Needed: the middle piece of the deck on a benchtop robot, 300 a year. A slide runs fore and aft just above it. Datum: machine middle, front seam, bench.

- It lies on a flat plate whose top is at 158.5 mm. The plate is 12 mm thick and has six 7 mm holes to fasten the deck through, 130 mm each side of the middle, at 18, 345 and 515 mm behind the front seam. The slide's underside passes at 162 mm, reaching 72 mm each side of the middle.
- The end blocks of the slide's axis come up through the deck. They are 104 mm wide, and the axis runs from 1.5 to 528.5 mm behind the front seam.
- Side sheets meet it 150 mm each side of the middle, and the front panel at the front seam.
- At the rear, a panel's lip covers the deck beyond 525.5 mm, but behind the axis only beyond 531 mm. The panel's bend needs the deck to end at 539 mm.
- It is seen by the operator, and glue gets wiped off it.

Only 3.5 mm lies between the plate and the moving slide. A flat 1.5 mm steel sheet leaves 2 mm of that free, and the plate beneath keeps it flat, so it needs no folds. Nothing may stand up from it either: it is held by six M4 studs welded to its underside, one at the middle of each hole in the plate, and its face has no holes.

The outline is 299.6 × 538.8 mm, which stops 0.2 mm short of the seam lines at the front and sides. The slot for the axis is 106 mm wide, 1 mm clear of the blocks on each side, and ends 1 mm behind them. At the front the blocks start 1.5 mm from the seam. A strip that thin would only bend, so the slot runs out through the front edge and the sheet is a U. The 9.5 mm strip that joins its legs lies mostly under the rear panel's lip.

It is laser cut, brushed to break the edges by 0.3 mm, and powder coated.

The part in CadQuery (millimetres):

```python
"""Centre deck."""

import cadquery as cq

SHEET = 1.5  # shells and covers; their inside bend radius too
SEAM = 0.2
SHEET_EDGE = 0.3  # the cut edges of large sheets are broken by brushing
DECK_Z = 160
DECK_SEAM_X = 150
BASE_REAR = 540.5
FRAME_TOP = DECK_Z - SHEET
Y_SLOT_HALF = 53
AXIS_HALF = 230
END_T = 33.5
Y_COVER_L = 2 * (AXIS_HALF + END_T + SHEET)


def block(xs, ys, zs):
    return cq.Workplane("XY", origin=(min(xs), min(ys), min(zs))).box(
        *(max(v) - min(v) for v in (xs, ys, zs)), centered=False
    )


def both(value):
    return (-value, value)


brushed = True

deck = block(both(DECK_SEAM_X - SEAM), (SEAM, BASE_REAR - SHEET), (FRAME_TOP, DECK_Z))
slot = block(both(Y_SLOT_HALF), (-10, Y_COVER_L - 0.5), (FRAME_TOP, DECK_Z)).edges("|Z").fillet(2)
deck = deck.cut(slot)
if brushed:
    deck = deck.faces("|Z").edges().chamfer(SHEET_EDGE)

result = deck
```
